A rack piston turns a gripper by 90 degrees about a vertical axis. Design the shaft between them. Datum: the housing's top face; depths are measured down from it.

- Two ball bearings, 12 x 24 x 6 mm, at 0 to 6 and 29 to 35 mm.
- The housing's bore is 24 mm down to 35 mm, and 20 mm below that. The shaft goes in from the top.
- Rack: module 1, 20 degree flanks, pitch line 10 mm from the axis, centred 19 mm down. On that line its gaps are 0.08 mm wider than half the pitch.
- Gripper: a 12 mm socket, 22 mm deep, starts at 40 mm. Two M5 set screws meet the shaft at 46 and 55 mm.

Torque is 1 N m, and 1.6 N m at the highest air pressure. The gripper and its load pull down with 60 N, and the arm's jerks bend the shaft with 5 N m below the lower bearing. Play in the teeth should be small. 400 a year.

Pinion and shaft are one piece, since a separate gear would need a key in a very small hub. It is turned from 42CrMo4, then the teeth are hobbed.

A pitch line 10 mm off the axis at module 1 gives 20 teeth. Their tips are 22 mm across, so they pass the 24 mm bore. The toothed part is 10 mm wide. At the highest torque, 1.6 N m, the teeth carry 160 N, about 50 MPa at the root and 420 MPa of pressure on the flanks. Quenched and tempered bar bears both, so the teeth need no further hardening. They are cut 0.08 mm thin for free running. With the rack's wider gaps the play is 0.16 mm, or 0.9 degrees at the gripper.

Between the bearings the shaft is 15 mm, less than the 17.5 mm root, so the hob runs out freely. Its lower shoulder rests on the lower bearing and carries the 60 N.

The seats are 12 mm, where 5 N m means 29 MPa. The end is 11.95 mm to slide into the socket, and it stops 0.5 mm short of the bottom. A flat 16 mm long, 5 mm from the axis, takes both set screws.

The part in CadQuery (millimetres):

```python
"""Wrist pinion."""

import math
import cadquery as cq

LEAD = 0.5  # lead-in of seats and spigots
ARM_Z = 400
WRIST_PLATE_T = 10
RACK_AT = (-14, -19)
MODULE = 1
PINION_TEETH = 20
PINION_W = 10
BACKLASH = 0.08
WRIST_Z = ARM_Z - WRIST_PLATE_T
GRIP_Z = 350
GRIP_SOCKET = 22
GRIP_SET_Z = (-6, -15)


def polar(r, degrees):
    return r * math.cos(math.radians(degrees)), r * math.sin(math.radians(degrees))


def lathe(profile):
    """A solid of revolution about z from (diameter, z) corners."""
    return cq.Workplane("XZ").polyline([(d / 2, z) for d, z in profile]).close().revolve(360, (0, 0, 0), (0, 1, 0))


WRIST_BEARING_Z = (-6, -35)  # two 6901


def pinion_sketch(z):
    """Involute teeth, one of them on +x."""
    pitch, angle = MODULE * PINION_TEETH / 2, math.radians(20)
    base, root, tip = pitch * math.cos(angle), pitch - 1.25 * MODULE, pitch + MODULE
    involute = lambda a: math.tan(a) - a
    half = lambda r: math.degrees((math.pi * MODULE / 2 - BACKLASH) / (2 * pitch) + involute(angle) - involute(math.acos(min(1, base / r))))
    sketch = cq.Workplane("XY", origin=(0, 0, z)).moveTo(*polar(root, -half(base)))
    for k in range(PINION_TEETH):
        spot = lambda r, a: polar(r, a + 360 * k / PINION_TEETH)
        sketch = (
            sketch.lineTo(*spot(base, -half(base)))
            .threePointArc(spot(pitch, -half(pitch)), spot(tip, -half(tip)))
            .threePointArc(spot(tip, 0), spot(tip, half(tip)))
            .threePointArc(spot(pitch, half(pitch)), spot(base, half(base)))
            .lineTo(*spot(root, half(base)))
            .threePointArc(spot(root, 180 / PINION_TEETH), spot(root, 360 / PINION_TEETH - half(base)))
        )
    return sketch.close()


PINION_Z = (RACK_AT[1] - PINION_W / 2, RACK_AT[1] + PINION_W / 2)
PINION_END = GRIP_Z - GRIP_SOCKET + 0.5 - WRIST_Z
PINION_FLAT = (GRIP_Z - WRIST_Z + GRIP_SET_Z[1] - 3.5, GRIP_Z - WRIST_Z + GRIP_SET_Z[0] + 3.5)

upper, lower = WRIST_BEARING_Z[0], WRIST_BEARING_Z[1] + 6
end = 12 - 0.05  # leaves room for the anodising of the gripper's socket
pinion = lathe([(0, PINION_END), (11, PINION_END), (end, PINION_END + LEAD), (end, lower - 8), (12, lower - 7), (12, lower), (15, lower), (15, upper), (12, upper), (12, -LEAD), (11, 0), (0, 0)])
pinion = pinion.union(pinion_sketch(PINION_Z[0]).extrude(PINION_W))
flat = cq.Workplane("XY").box(3, 16, PINION_FLAT[1] - PINION_FLAT[0], centered=False).translate((5, -8, PINION_FLAT[0]))
pinion = pinion.cut(flat)

result = pinion
```
